- Closes the rear of a robot's wrist over its electronics, and carries the keypad for hand guiding.
- Datum: the point where the housing's rear plane crosses the joint's axis. The plane tilts 17°; x points uphill, z outward along the axis.
- Housing's rim: Ø88 seen along the axis, with a Ø78 bore 5 deep. A squeezed gasket keeps the cover 1 mm off it.
- Four posts with M3 threads: x = 19.1, y = ±19.1, tops at z = 41.6; x = −19.1, y = ±19.1, tops at z = 29.6.
- Cover screws: M3 × 8 socket cap, self-sealing, with a sealing ring under the head, as their holes lead inside.
- Keypad: Ø44, self-adhesive, needs a flat parallel to the rear plane, centred on the axis. Its 1.5 mm lead goes inside from its middle.
- People push and knock this cover; the posts must not take side loads.
- IP54. 400 a year.

A side knock is the main load, and slender posts would bend under it. Twelve ribs on the inside reach 4.5 mm into the housing's Ø78 bore with 0.1 mm of play, so the knock goes into the housing. The screws only hold the cover on.

I mould it in PC-ABS with a 2.5 mm wall. The sides lean inward, and ribs and bosses are drafted, so it leaves the mould along the joint's axis. A raised collar runs along the seam.

The flat end crosses the axis at 45 mm. That leaves all four bosses about 7 mm long, over posts of two heights. It is 55 mm across, so the Ø44 keypad fits between the screw wells. A Ø6 port in its middle lets the lead in, and the keypad then covers it. The shoulder round the end is rounded R4.

CAD program (CadQuery, mm):

```python
"""Wrist cover."""

import math
import cadquery as cq

CLEAR = {2: 2.4, 2.5: 2.7, 3: 3.4, 4: 4.5, 5: 5.5, 6: 6.6, 8: 9}
COVER_WALL = 2.5
SLANT = 17
SEAM_GAP = 1
RIM_W = 5
RIM_H = 5
RIBS, RIB_T, RIB_W, RIB_PLAY, RIB_DRAFT = 12, 1.3, 4, 0.1, 0.6
BEARING_W, SEAL_W, SPRING_H, FLANGE_RIM, FLANGE_LIP, CARRIER_LIP = 7, 4, 1, 5, 1, 2
PLATE_T = 10
BOARD_POST = 9
SHORT_POST = 8
LONG_POST = 20
BOARD_T = 1.6
WELL_D, BOSS_D, BOSS_FLOOR, BOSS_ROOT, DRAFT = 6, 9, 2, 1, 1

# The small joint module. z runs from the housing's front face to the cover, x toward the neck.
d = 88  # housing at its front face; band
gear_end = 30
stack = 13
end_turns = 5
brake_w = 14
post_pcd = 54

cover_seat = d - 2 * RIM_W
spring = gear_end + SEAL_W + FLANGE_LIP
front_ball = spring + SPRING_H
stator = max(gear_end + FLANGE_RIM + 2 + end_turns, front_ball + BEARING_W + 1)
stator_end = stator + stack
rear_ball = stator_end + end_turns + 2
brake = rear_ball + BEARING_W + CARRIER_LIP
plate = brake + brake_w
deck = plate + PLATE_T
board = deck + BOARD_POST
board_top = board + BOARD_T

SMALL_SEAM = 86
SMALL_COVER = ((SEAM_GAP, 43.4), (23, 41.3), (41.5, 37.4), (45, 27.5))  # height, radius
SMALL_COVER_EDGE = 4
COLLAR = ((SEAM_GAP, 0), (6, 0.2), (10, 3.5))  # along the seam: height, and step in from the housing's rim
KEYPAD_PORT = 6


def angles(count):
    """Evenly spaced angles that straddle 0."""
    return [180 / count + 360 * k / count for k in range(count)]


def polar(r, angle):
    return r * math.cos(math.radians(angle)), r * math.sin(math.radians(angle))


def slanted(z):
    """A plane parallel to the covers' seam, higher on the neck's side."""
    c, s = polar(1, SLANT)
    return cq.Plane(origin=(0, 0, z), xDir=(c, 0, s), normal=(-s, 0, c))


def turned(outside, at=(0, 0, 0)):
    """Revolves the section between a profile of (r, z) and the z axis through a point."""
    section = [(0, outside[0][1]), *outside, (0, outside[-1][1])]
    return cq.Workplane("XZ", origin=at).polyline(section).close().revolve(360, (0, 0, 0), (0, 1, 0))


def post_length(x):
    """The cover's end is slanted, so the posts on the neck's side are the longer ones."""
    return LONG_POST if x > 0 else SHORT_POST


def seam_loft(rows, ruled=False):
    """A loft through rows of (height, radius) that lie parallel to the seam."""
    wires = [
        cq.Workplane(slanted(z)).ellipse(r / math.cos(math.radians(SLANT)), r).val()
        for z, r in rows
    ]
    return cq.Workplane(obj=cq.Solid.makeLoft(wires, ruled))


def slanted_cones(rows):
    """Straight flanks between rows of (height, radius) that lie parallel to the seam."""
    return seam_loft(rows, ruled=True)


def hood(wall=0):
    """The cover's outside over its seam; with a wall, the room inside it."""
    rows = [(z, r - wall) for z, r in SMALL_COVER]
    (brow, brow_r), (top, flat_r) = rows[-2:]
    bevel = [(brow - 0.8 * wall, brow_r + 0.25 * wall), (top - wall, flat_r + 0.8 * wall)]
    return (
        seam_loft([*rows[:-2], bevel[0]])
        .union(slanted_cones(bevel))
        .edges(cq.selectors.NearestToPointSelector((0, 0, bevel[0][0])))
        .fillet(SMALL_COVER_EDGE - wall)
    )


def collared():
    """The cover's outside with the raised collar along its seam."""
    return hood().union(slanted_cones([(z, d / 2 - step) for z, step in COLLAR]))


def ribs():
    """Drafted blades round the inside of a cover, left long."""
    r = cover_seat / 2 - RIB_W
    height, length = 60, 3 * RIB_W
    spread = height * math.tan(math.radians(RIB_DRAFT))
    side = [(r, 0), (r + length, 0), (r + length, height), (r - spread, height)]
    end = [
        (-RIB_T / 2, 0),
        (RIB_T / 2, 0),
        (RIB_T / 2 + spread, height),
        (-RIB_T / 2 - spread, height),
    ]
    blade = (
        cq.Workplane("XZ").polyline(side).close().extrude(RIB_W, both=True)
        .intersect(cq.Workplane("YZ").polyline(end).close().extrude(r + 2 * length))
    )
    part = cq.Workplane()
    for angle in angles(RIBS):
        foot = polar(r, angle)[0] * math.tan(math.radians(SLANT)) - RIM_H - 2
        part = part.add(blade.rotate((0, 0, 0), (0, 0, 1), angle).translate((0, 0, foot)))
    return part.combine()


def rib_tips():
    """The ribs reach past the seam into the housing's bore, which takes a knock on the cover.

    This is the round plug that bounds their tips.
    """
    r = cover_seat / 2 - RIB_PLAY
    return slanted_cones([(0.5 - RIM_H, r - 0.8), (2 - RIM_H, r - 0.05), (SEAM_GAP, r)])


def boss_feet():
    """Where a cover's bosses stand on the posts, measured from the seam."""
    posts = [polar(post_pcd / 2, a) for a in angles(4)]
    return [(x, y, board_top + post_length(x) - SMALL_SEAM) for x, y in posts]


def cover_room():
    room = hood(COVER_WALL)
    # four drafted screw bosses
    for foot in boss_feet():
        room = room.cut(
            turned([(BOSS_D / 2, 0), (BOSS_D / 2 + 40 * math.tan(math.radians(DRAFT)), 40)], at=foot)
        )
    # their roots on the end wall
    roots = []
    for x, y, z in boss_feet():
        box = cq.selectors.BoxSelector(
            (x - BOSS_D, y - BOSS_D, z + 1), (x + BOSS_D, y + BOSS_D, z + 20), boundingbox=True
        )
        roots += room.edges(box).vals()
    return room.newObject(roots).fillet(BOSS_ROOT)


def make_small_cover():
    tips = rib_tips()
    # the room between the ribs, down to their tips
    room = cover_room().union(tips).cut(ribs(), clean=False)
    part = collared().union(tips).cut(room, clean=False)
    # the drafted wells and holes for the cover's screws
    r, hole = WELL_D / 2, CLEAR[3] / 2
    mouth = (r + 40 * math.tan(math.radians(DRAFT)), BOSS_FLOOR + 40)
    for foot in boss_feet():
        well = turned([(hole, 0), (hole, BOSS_FLOOR), (r, BOSS_FLOOR), mouth], at=foot)
        part = part.cut(well, clean=False)
    return part


def keypad_port():
    top = SMALL_COVER[-1][0]
    return turned([(KEYPAD_PORT / 2, top - 5), (KEYPAD_PORT / 2 + 0.2, top + 3)])


result = make_small_cover().cut(keypad_port(), clean=False)
```
